A hopper of just over 100 L feeds nylon powder (0.65 kg/L) to a 3D printer, and this part closes it on the left and over the top; it must let the powder slide to the outlet, so no face under powder may lie flatter than 55°. From the outlet's centre, at the top of the flange below, it stands on the flange at the edge of the 40 mm wide outlet, fits between front and rear plates 401 mm apart that are cut to its profile, and meets the right-hand wall 115 mm to the right and 687 mm up, carrying on top four 16 mm posts for a hood, centred 235 mm to the left and 85 mm to the right. A frame beam begins 284 mm to the left, and the lagged roof of a hot chamber climbs leftward at 55° from 97 mm left at flange level; yearly need: 300.

One strip of 2 mm 304 sheet, laser-cut and folded three times, makes the whole wall. The powder then meets no seam between roof and outlet.

From the flange it rises 14 mm upright, leans out at 55° until it is 280 mm left of the outlet's centre, stands upright again and folds over into the roof. The slope is as flat as allowed, and it runs parallel to the chamber's roof, about 70 mm off its lagging. The upright face clears the frame beam by 4 mm.

Powder presses hardest at the foot of the slope: 650 kg/m³ × 9.81 × 0.67 m = 4.3 kPa, if friction on the walls is ignored. Held by its welded edges, the sheet sees 0.0043 × 401² / 12 ÷ (2² / 6) = 86 MPa, under half of its yield.

The roof part runs 22 mm past the right-hand posts, so all four stand on one sheet. The wall is TIG-welded to its neighbours and passivated.

The model, in FreeCAD:

```python
"""Hopper left wall, drawn where it stands in the printer: x to the right, y to the back, z up from the floor.
The outlet's centre, at the top of the flange, lies at x = 575, y = 330, z = 1208."""

import math
import FreeCAD as App
import Part
from FreeCAD import Vector

LINER = 2
SLOPE = 55
RISE = math.tan(math.radians(SLOPE))
DOSER_X = 575
HOPPER_X, HOPPER_Y, HOPPER_FOOT, HOPPER_NECK, HOPPER_TOP, OUTLET = (295, 858), (106, 511), 1208, 1222, 1895, 22


def outline(y, points):
    """A face square to y, from (x, z) points; a third number rounds that corner."""
    corners = []
    for before, here, after in zip([points[-1], *points], points, [*points[1:], points[0]]):
        at = Vector(here[0], y, here[1])
        if len(here) < 3:
            corners.append([at])
            continue
        a = (Vector(before[0], y, before[1]) - at).normalize()
        b = (Vector(after[0], y, after[1]) - at).normalize()
        half = math.acos(a.dot(b)) / 2
        leg = here[2] / math.tan(half)
        middle = (a + b).normalize() * (here[2] / math.sin(half) - here[2])
        corners.append([at + a * leg, at + middle, at + b * leg])
    edges = []
    for c, n in zip(corners, [*corners[1:], corners[0]]):
        if len(c) > 1:
            edges.append(Part.Arc(*c).toShape())
        edges.append(Part.LineSegment(c[-1], n[0]).toShape())
    return Part.Face(Part.Wire(edges))


def beside(path, by):
    """A line of corners moved to its left."""
    ways = [Vector(b[0] - a[0], b[1] - a[1], 0).normalize() for a, b in zip(path, path[1:])]
    sides = [Vector(-w.y, w.x, 0) for w in ways]
    moved = [Vector(at[0], at[1], 0) + (a + b) * (by / (1 + a.dot(b))) for at, a, b in zip(path, [sides[0], *sides], [*sides, sides[-1]])]
    return [(m.x, m.y) for m in moved]


def folded(start, end, path, t):
    """Sheet folded along an (x, z) path, with the metal on its left (t > 0) or right. Inside radius: one thickness."""
    near, far = list(path), beside(path, t)
    inside = abs(t)
    for k, (a, b, c) in enumerate(zip(path, path[1:], path[2:]), 1):
        outer = ((b[0] - a[0]) * (c[1] - b[1]) - (b[1] - a[1]) * (c[0] - b[0])) * t > 0
        near[k] = (*near[k], 2 * inside if outer else inside)
        far[k] = (*far[k], inside if outer else 2 * inside)
    return outline(start, near + far[::-1]).extrude(Vector(0, end - start, 0))


HOPPER_JOINT = 690
HOPPER_LEFT = [
    (DOSER_X - OUTLET, HOPPER_FOOT),
    (DOSER_X - OUTLET, HOPPER_NECK),
    (HOPPER_X[0], HOPPER_NECK + (DOSER_X - OUTLET - HOPPER_X[0]) * RISE),
    (HOPPER_X[0], HOPPER_TOP),
    (HOPPER_JOINT, HOPPER_TOP),
]

result = folded(HOPPER_Y[0] + LINER, HOPPER_Y[1] - LINER, HOPPER_LEFT, -LINER)
Part.show(result)
```
